A small camera gimbal needs a foot that holds its pan servo upright on a flat deck, fixed by four M2 screws on 19.2 x 28.4 mm. The servo's case is 22.8 x 12.2 mm and reaches 17.5 mm below its ears; the ear holes are 27.8 mm apart, and the lead leaves the rear end 13 mm below the ears, with a plug of 7.9 x 2.6 mm that must pass. Two more three-wire leads come down from the moving head and must be anchored behind the servo; the servo must come out with hand tools, the load is 0.18 N m about the vertical shaft or 6 N sideways 64 mm above the deck, use is outdoors in the dry up to 40 °C, and 200 are needed a year.

Two pillars on a 2 mm flange let the servo hang by its ears. It is printed in PLA, flange down, since 200 a year pay for no mould.

- The pillars are 17.6 mm tall and 23.4 mm apart, 0.3 mm clear at each end of the case. A 0.4 mm recess leaves 0.5 mm of air beneath it.
- Each pillar is 12 x 5.3 mm. If the front one took the whole side load, it would see 6 N x 62 mm / 127 mm³ = 2.9 MPa. Layers across the pillar bear that easily.
- Pilots of 1.6 mm, 6 mm deep, take thread-forming ear screws.
- The rear pillar has a window 4 mm wide and 9 mm high, which passes the plug on edge. A sloped relief beside it, 1.6 mm deep, gives the lead room while the servo slides in sideways.
- A fin 1.4 mm thick behind that pillar has an eye for a 2.5 mm zip tie, which anchors the two moving leads.

The part in FreeCAD (millimetres):

```python
"""Base. Its origin is on the servo's shaft axis, at the deck; z points up and y to the rear."""

import FreeCAD as App
import Part
from FreeCAD import Vector

PLAY = 0.3  # a side, round a servo case
LEAD_IN = 0.3
EDGE = 0.4  # chamfer of printed edges
SERVO_L = 22.8
SERVO_AXIS = 6.1  # from the near end of the case
SERVO_MID = SERVO_AXIS - SERVO_L / 2
EAR_PITCH = 27.8
EAR_HOLES = [(0, SERVO_MID + side * EAR_PITCH / 2) for side in (-1, 1)]
PILOT = 1.6
TIE_W = 2.5
TIE_T = 1
TIE_WAY = TIE_W + 1  # height of the eye that keeps the tie in its place
NECK_W, NECK_T = 3.4, 1.4
BASE_W, BASE_L, BASE_T, BASE_R = 24.6, 34, 2, 3
BASE_HOLE, BASE_HOLES_X, BASE_HOLES_Y = 2.4, 19.2, 28.4  # for M2
PILLAR_W, PILLAR_H = 12, 17.6
RECESS = 0.4  # under the servo, so that it hangs by its ears
PAN_EAR_Z = BASE_T + PILLAR_H
SERVO_GAP = SERVO_L + 2 * PLAY
PILOT_DEPTH = 6
WINDOW_W, WINDOW_H = 4, 9  # passes the servo's plug on edge
LEAD_WAY = 1.6  # the lead lies in it while the servo slides in from the side
FIN_H, EYE_Z, EYE_L = 16, 12, TIE_T + 1  # fin behind the rear pillar, with an eye for the zip tie
BASE_REAR = SERVO_MID + BASE_L / 2


def prism(points, direction):
    """Extrude the closed polygon through the points."""
    points = [Vector(*p) for p in points]
    return Part.Face(Part.makePolygon(points + points[:1])).extrude(direction)


base = Part.makeBox(BASE_W, BASE_L, BASE_T, Vector(-BASE_W / 2, SERVO_MID - BASE_L / 2, 0))
base = base.makeFillet(BASE_R, [e for e in base.Edges if abs(e.CenterOfMass.z - BASE_T / 2) < 1e-4])
base = base.makeChamfer(LEAD_IN, [e for e in base.Edges if abs(e.CenterOfMass.z) < 1e-4])
base = base.cut([
    Part.makeCylinder(BASE_HOLE / 2, BASE_T, Vector(i * BASE_HOLES_X / 2, SERVO_MID + j * BASE_HOLES_Y / 2, 0))
    for i in (-1, 1) for j in (-1, 1)
])

pillar_l = (BASE_L - SERVO_GAP) / 2
base = base.multiFuse([
    Part.makeBox(PILLAR_W, pillar_l, PILLAR_H, Vector(-PILLAR_W / 2, y, BASE_T))
    for y in (SERVO_MID - BASE_L / 2, SERVO_MID + SERVO_GAP / 2)
]).removeSplitter()
base = base.makeChamfer(LEAD_IN, [
    e for e in base.Edges
    if abs(e.CenterOfMass.z - PAN_EAR_Z) < 1e-4
    and abs(abs(e.CenterOfMass.y - SERVO_MID) - SERVO_GAP / 2) < 1e-4
])
base = base.cut(Part.makeBox(PILLAR_W, SERVO_GAP, RECESS,
                             Vector(-PILLAR_W / 2, SERVO_MID - SERVO_GAP / 2, BASE_T - RECESS)))

for x, y in EAR_HOLES:
    base = base.cut(Part.makeCylinder(PILOT / 2, PILOT_DEPTH, Vector(x, y, PAN_EAR_Z - PILOT_DEPTH)))
    base = base.cut(Part.makeCone(PILOT / 2, PILOT / 2 + LEAD_IN, LEAD_IN, Vector(x, y, PAN_EAR_Z - LEAD_IN)))

# way for the pan servo's lead
window_top = BASE_T + WINDOW_H
window = prism([
    (-WINDOW_W / 2, 0, BASE_T),
    (WINDOW_W / 2, 0, BASE_T),
    (WINDOW_W / 2, 0, window_top - WINDOW_W / 4),
    (WINDOW_W / 4, 0, window_top),
    (-WINDOW_W / 4, 0, window_top),
    (-WINDOW_W / 2, 0, window_top - WINDOW_W / 4),
], Vector(0, BASE_L, 0))
base = base.cut(window)

pillar_y = SERVO_MID + SERVO_GAP / 2
lead_way = prism([
    (0, pillar_y, BASE_T),
    (0, pillar_y + LEAD_WAY, BASE_T),
    (0, pillar_y + LEAD_WAY, window_top - LEAD_WAY),
    (0, pillar_y, window_top),
], Vector(-PILLAR_W / 2, 0, 0))
base = base.cut(lead_way)

fin_x = -PILLAR_W / 2
fin_rear = BASE_REAR + EYE_L + NECK_W
fin = prism([
    (fin_x, BASE_REAR - LEAD_IN, 0),
    (fin_x, fin_rear - EDGE, 0),
    (fin_x, fin_rear, EDGE),
    (fin_x, fin_rear, FIN_H - EDGE),
    (fin_x, fin_rear - EDGE, FIN_H),
    (fin_x, BASE_REAR - LEAD_IN, FIN_H),
], Vector(NECK_T, 0, 0))
fin = fin.cut(Part.makeBox(NECK_T, EYE_L, TIE_WAY, Vector(fin_x, BASE_REAR, EYE_Z - TIE_WAY / 2)))

result = base.fuse(fin).removeSplitter()
Part.show(result)
```
